Inside a robot's outer arm a small circuit board measures the arm's swing. Motor cables pass close by, and loose wires could rub on its parts. It needs a cover that guards it from both.

From the middle of the board's upper face:
- board 38 × 84 mm, on four metal posts that are earthed through the frame
- four M3 screws at ±13 across and ±36 along, which go through the board into the posts
- the components lie within ±28 along the board
- a socket near one long edge, its mouth facing out over that edge; the plug and its 4 mm lead reach about 4.5 mm high

The plug must go in and out with the cover in place. The arm shakes the part all day, so it may not rattle. The air is dry, and nobody sees it. 400 a year.

The cover can share the board's own four screws, which also connect it to earth through the posts. So it is a bridge with two feet, laser-cut from 0.8 mm galvanised steel and bent four times. Steel sheet shields against the motor cables, and the zinc gives good contact under the screws.

The bridge spans the length of the board: 58 mm wide inside, which clears the components, and 9 mm high, twice the height of the plug's lead. Both long sides stay open, so the socket can be reached.

The strip is 36 mm wide, just inside the board's 38, and the feet end with the board at ±42. The 3.4 mm holes keep at least 3.3 mm of metal to every edge. Four screws on two short feet hold so light a part firmly, so it needs no ribs.

The model, in build123d:

```python
"""Gyro shield."""

from functools import cache
from types import SimpleNamespace as Sizes
from build123d import *

CLEAR = {3: 3.4, 4: 4.5, 5: 5.5, 6: 6.6, 8: 9, 10: 11}


def grid(xs, ys):
    return [(x, y) for x in xs for y in ys]


def both(size, middle=0):
    return middle - size, middle + size


POST_Y = 36
BOARD, BOARD_HOLES = (38, 84, 2, 1.6), grid(both(13), both(POST_Y))
SHIELD = Sizes(sheet=0.8, half=29, height=9, length=36)  # over the gyro


def level(z, down=False):
    """The plane at height z, facing up or down."""
    return Plane((0, 0, z), (1, 0, 0), (0, 0, -1 if down else 1))


def spots(face, points):
    """Places on a face. On a face that looks down, the points keep their x and y."""
    flip = -1 if face.z_dir.Z < -0.99 else 1
    return Locations([face.location * Pos(x, y * flip) for x, y in points])


def drill(face, points, d, depth, mode=Mode.SUBTRACT):
    with spots(face, points):
        Cylinder(d / 2, depth, align=(Align.CENTER, Align.CENTER, Align.MAX), mode=mode)


def strip(path, sheet, width):
    """A strip bent along a middle line in x and z, with an inner radius of one thickness."""
    with BuildSketch(Plane.XZ) as section:
        with BuildLine() as middle:
            FilletPolyline(path, radius=1.5 * sheet)
        trace(middle.line, line_width=sheet)
    extrude(section.sketch, width / 2, both=True)


def saddle(half, height, end, sheet):
    """The middle line of a saddle with two feet."""
    side = [(end, sheet / 2), (half + sheet / 2, sheet / 2), (half + sheet / 2, height + sheet / 2)]
    return [(-x, z) for x, z in side] + side[::-1]


SHIELD_PATH = saddle(SHIELD.half, SHIELD.height, BOARD[1] / 2, SHIELD.sheet)
SHIELD_HOLES = [(y, -x) for x, y in BOARD_HOLES]


@cache
def make_gyro_shield():
    with BuildPart() as shield:
        strip(SHIELD_PATH, SHIELD.sheet, SHIELD.length)
        drill(level(SHIELD.sheet), SHIELD_HOLES, CLEAR[3], SHIELD.sheet)
    return shield.part


result = make_gyro_shield()
```
